A spraying drone lands on two skids, each under the foot of one upright leg. Design the joint between leg and skid. Datum: the skid's axis, with the leg's axis crossing it at mid-length.

- Skid: tube of 20 mm, 514 mm long, level. It has a 6.2 mm cross hole at mid-length.
- Leg: tube of 35 mm with a 1 mm wall, ending 19 mm above the datum. It has a 6.2 mm cross hole 25 mm above its end.
- Both cross holes lie level, square to the skid, and take 6 mm steel bushes with M4 bolts.
- The ground is 18 mm below the datum. Foam sleeves of 36 mm on the skid stand on it; they start 22 mm from the leg's axis on each side.
- Worst bending: 231 N upward on one end of the skid, 257 mm from the leg.
- Hard landing: 580 N upward, spread evenly along the skid.
- Wet stubble, mud, fertiliser and pesticide.
- Yearly need: 1,000.

Two crossing sockets with cross bosses would take long to mill. At 1,000 a year a mould pays, and PA6-GF30 needs no coating in the wet.

The leg enters a socket, 35.25 mm across at its foot and 33 mm deep, and stands on a ledge, so landing loads do not hang on the bolt. The skid passes through an eye 44 mm long and 26 mm across, which stays 5 mm off the ground.

The end load gives 231 x 0.257 = 59 N m. At the foot of the 40 mm socket wall that is 59,000/2,494 mm³ = 24 MPa. The leg also pries the socket open: it presses on the upper and the lower half, at points about 22 mm apart, with 59,000/22 = 2,700 N each. Beside the bolt hole each side of the upper half has (16.5 - 6.2) x 2.27 = 23.4 mm² of wall, the boss left out, so it carries 1,350/23.4 = 58 MPa, and more at the rim. Wet PA6-GF30 breaks at about 100 MPa. That margin is thin, and the eye and the cone above it are harder to judge, so the joint needs a load test, with a soaked part.

A cone joins eye and socket and is hollow inside, which keeps walls between about 2.2 and 4.5 mm, and about 5 mm behind its corner with the eye, for even cooling. Bosses of 11 mm support the steel bushes. The bolts clamp on these, so the plastic is not squeezed and does not creep loose.

Without draft, the plastic would shrink fast on to the cores of socket and eye. Both have 0.25° a side, and their cores are polished. That opens the socket to 35.53 mm under the lead-in at its mouth, where the wall thins to 2.2 mm, and the eye from 20.25 mm at mid-length to 20.44 mm at its ends. Beside the bolt hole the draft takes the wall from 2.375 to 2.27 mm, which costs 3 MPa of the margin there. The outside corner between cone and eye lies in the load's path; left sharp, it would concentrate the stress, so it has a radius of 1 mm.

The part in CadQuery (millimetres):

```python
"""Skid tee. Origin on the skid's axis y; the leg stands on a ledge in the socket."""

import cadquery as cq

BUSH_HOLE = 6.2
MOULD_PLAY = 0.25
TUBE_D = 35
SKID_D = 20
TEE_D, TEE_TOP, TEE_SEAT, TEE_BOLT_Z, TEE_EYE_D, TEE_EYE_L, TEE_BOSS_D, TEE_BOSS_UP = 40, 52, 19, 44, 26, 44, 11, 1
TEE_DRAFT, TEE_BLEND = 0.00436, 1  # the cores' draft, 0.25° a side, as a slope; the radius between cone and eye


def turned(points, plane="XZ"):
    """A half section revolved: (radius, z), or (radius, y) on XY."""
    return cq.Workplane(plane).polyline(points).close().revolve(360, (0, 0, 0), (0, 1, 0))


def cross_rod(d, reach, z):
    """A round boss or hole along x, from -reach to reach at height z."""
    return cq.Workplane("YZ", origin=(-reach, 0, z)).circle(d / 2).extrude(2 * reach)


TEE_MOUTH = (TUBE_D + MOULD_PLAY) / 2 + TEE_DRAFT * (TEE_TOP - 0.6 - TEE_SEAT)  # the socket's radius under its lead-in
TEE_ROOM = [(0, 5), (SKID_D / 2 - 1, 5), (TUBE_D / 2 - 2, TEE_SEAT - 2), (TUBE_D / 2 - 2, TEE_SEAT), ((TUBE_D + MOULD_PLAY) / 2, TEE_SEAT),
            (TEE_MOUTH, TEE_TOP - 0.6), (TEE_MOUTH + 0.6, TEE_TOP), (0, TEE_TOP)]
EYE_R = (SKID_D + MOULD_PLAY) / 2  # at mid-length, where the eye's two cores meet
EYE_ROOM = [(0, -TEE_EYE_L), (EYE_R + TEE_DRAFT * TEE_EYE_L, -TEE_EYE_L), (EYE_R, 0), (EYE_R + TEE_DRAFT * TEE_EYE_L, TEE_EYE_L), (0, TEE_EYE_L)]
TEE_BOSSES = [(TEE_BOLT_Z, TEE_D / 2 + TEE_BOSS_UP), (0, TEE_EYE_D / 2 + TEE_BOSS_UP)]  # height and reach of the two cross bolts


def tee_outside():
    socket = turned([(0, 2), (TEE_EYE_D / 2 - 1.5, 2), (TEE_D / 2, TEE_SEAT - 2.5), (TEE_D / 2, TEE_TOP), (0, TEE_TOP)])
    eye = cq.Workplane("XZ", origin=(0, TEE_EYE_L / 2, 0)).circle(TEE_EYE_D / 2).extrude(TEE_EYE_L)
    body = socket.union(eye)
    body = body.edges("%BSPLINE").fillet(TEE_BLEND)  # where cone and eye meet, before the bosses cross it
    for z, reach in TEE_BOSSES:
        body = body.union(cross_rod(TEE_BOSS_D, reach, z))
    return body


part = tee_outside().cut(turned(TEE_ROOM)).cut(turned(EYE_ROOM, "XY"))
for z, reach in TEE_BOSSES:
    part = part.cut(cross_rod(BUSH_HOLE, reach, z))

result = part
```
